A servo motor with a 98 mm case needs a rear cover that centres its rear bearing. Positions count rearward from the seam with the case.

- Case: 85.08 mm bore, free for 2.5 mm ahead of the seam, but only round the winding; four M3 threads on a 91.5 mm circle at 45°.
- Winding: with its insulator it is 82 mm across, and reaches back to the circuit board.
- Bearing: 22 x 7 mm, from 1.7 to 8.7 mm, free to slide. Behind it go a wave washer, 0.65 mm high as fitted, and a shim of at least 0.2 mm.
- Rotor: its rear face is at 0.78 mm.
- Circuit board: 56.5 mm inside, 81.2 mm outside, from 2.3 to 3.3 mm; tabs rise to 5.3 mm.
- Leads: three, 2.6 mm thick over their sleeves, start 34.8 mm from the axis, 5 mm apart, and leave sideways at 0°. They are sealed in with silicone from behind.
- Encoder: two M3 threads 46 mm apart, at 90° and 270°. It needs 9 mm of the shaft's full 8 mm diameter, which ends at 22.6 mm.

We build 400 a year.

The encoder's share of the shaft limits the cover to 13.6 mm behind the seam; I make it 12.7 mm. It is turned from 6061 bar, with spigot and bearing seat cut in one chucking so that the bearing runs true to the case. The spigot is 85.06 mm, a push fit, and 2 mm long.

The bearing sits in a 32 mm boss that stands inside the board's ring, so board and bearing share the same length. The boss starts at 2 mm, 1.2 mm clear of the rotor. Its pocket ends at 9.55 mm, which is the bearing, the washer and the thinnest shim added up.

Around the boss a room is milled to 6.5 mm, clear of the tabs. The 6.2 mm floor left there takes blind M3 threads. A slot 20 mm wide runs through the whole cover at 0°, so the silicone can be topped up from behind. Four rim notches, 4 mm deep, sink the screw heads.

The part in CadQuery (millimetres):

```python
"""Solid cap."""

import math

import cadquery as cq

STACK_D = 85
CASE_D, CAP_L = 98, 12.7
EDGE = 0.3
BOLTS, BOLT_ANGLE = 4, 45  # both the mounting holes and the cap screws
SINK, DRILL_POINT = 0.2, 140  # a countersink reaches this far beyond its thread
NOTCH_W, NOTCH_DEPTH = 7, 4
CUP_BORE = STACK_D + 0.08  # room for epoxy
ROOM_D = 82.6  # round the coil ends and the board
SPIGOT_D, SPIGOT_L = CUP_BORE - 0.02, 2  # a push fit, which centres the rear bearing in the stator's bore
CAP_ROOM, BOSS_AT = 6.5, 2  # the cap's floor and the face of its bearing boss, behind the seam
ENCODER_TAPPED, ENCODER_DRILLED, ENCODER_ANGLE = 4, 4.8, 90  # blind M3 holes in the cap's back for the user's encoder
SCREW_CIRCLE = 91.5
SCREW_HOLE = 3.4
SCREW_D = 3
SCREW_PITCH = 0.5
BEARING_W = 7
SEAT_PLAY = 0.02  # G6: the front outer ring is bonded in its seat, the rear one slides
SHIM_T = 0.2  # the thinnest, for bearings of full width and no play; up to 0.7 in steps of 0.1, chosen by gauge to give the washer its fitted height
CUP_L = 42.3
BEARING_D = 22  # bearing 608
REAR_MOUTH_D = 15  # the rear stub takes the user's encoder
ENCODER_CIRCLE, ENCODER_HOLES = 46, 2  # for the ears of a kit encoder of the HEDS-5500 pattern
REAR_BEARING, BOSS_D = 44, 32
WASHER_T = 0.5
END_FLOAT = 0.15  # a blow that overcomes the preload presses the wave washer flat after this
SLOT_W, SLOT_AT = 20, 37  # through the whole cap
SLOT_CORNER = 3
WASHER_AT = REAR_BEARING + BEARING_W
WASHER_H = WASHER_T + END_FLOAT
SHIM_AT = WASHER_AT + WASHER_H


def chamfered(corners):
    """The points (r, z) of a turned outline; a corner given as (r, z, size) is chamfered."""
    points = []
    for k, (r, z, *size) in enumerate(corners):
        if not size:
            points.append((r, z))
            continue
        for toward in (corners[k - 1], corners[(k + 1) % len(corners)]):
            share = size[0] / math.dist((r, z), toward[:2])
            points.append((r + (toward[0] - r) * share, z + (toward[1] - z) * share))
    return points


def turned(corners):
    """The outline revolved about z."""
    return cq.Workplane("XZ").polyline(chamfered(corners)).close().revolve(360, (0, 0, 0), (0, 1, 0))


def tapped_hole(d, pitch, tapped, drilled):
    """The room of a countersunk blind thread that runs from z = 0 toward -z."""
    core = (d - pitch) / 2
    point = core / math.tan(math.radians(DRILL_POINT / 2))
    return turned([
        (0, 0), (d / 2 + SINK, 0), (d / 2, -SINK), (d / 2, -tapped),
        (core, -tapped), (core, -drilled), (0, -drilled - point),
    ])


# Spigot and seam face, which is the cap's z = 0
rim = [(ROOM_D / 2, -SPIGOT_L), (SPIGOT_D / 2, -SPIGOT_L, EDGE), (SPIGOT_D / 2, 0), (CASE_D / 2, 0, EDGE)]
back = [(CASE_D / 2, CAP_L, EDGE), (REAR_MOUTH_D / 2, CAP_L, EDGE)]

# Pocket for the rear bearing, its shim and its wave washer, which goes flat before the rotor can reach the boss
seat, bottom = (BEARING_D + SEAT_PLAY) / 2, SHIM_AT + SHIM_T - CUP_L
pocket = [(REAR_MOUTH_D / 2, bottom), (seat, bottom), (seat, BOSS_AT, EDGE)]
room = [(BOSS_D / 2, BOSS_AT), (BOSS_D / 2, CAP_ROOM), (ROOM_D / 2, CAP_ROOM)]

top = cq.Workplane("XY", origin=(0, 0, CAP_L))
cap = (
    turned([*rim, *back, *pocket, *room])
    .copyWorkplane(top)
    .polarArray(SCREW_CIRCLE / 2 + NOTCH_W / 2, BOLT_ANGLE, 360, BOLTS)
    .slot2D(2 * NOTCH_W, NOTCH_W)
    .cutBlind(-NOTCH_DEPTH)
    .copyWorkplane(top)
    .polarArray(SCREW_CIRCLE / 2, BOLT_ANGLE, 360, BOLTS)
    .hole(SCREW_HOLE)
)

thread = tapped_hole(SCREW_D, SCREW_PITCH, ENCODER_TAPPED, ENCODER_DRILLED).val()
threads = top.polarArray(ENCODER_CIRCLE / 2, ENCODER_ANGLE, 360, ENCODER_HOLES).eachpoint(
    lambda loc: thread.moved(loc), True
)

slot = (
    cq.Workplane("XY")
    .center(SLOT_AT + SLOT_W / 2, 0)
    .rect(SLOT_W, SLOT_W)
    .extrude(CAP_L, both=True)
    .edges("|Z")
    .fillet(SLOT_CORNER)
)

result = cap.cut(threads).cut(slot)
```
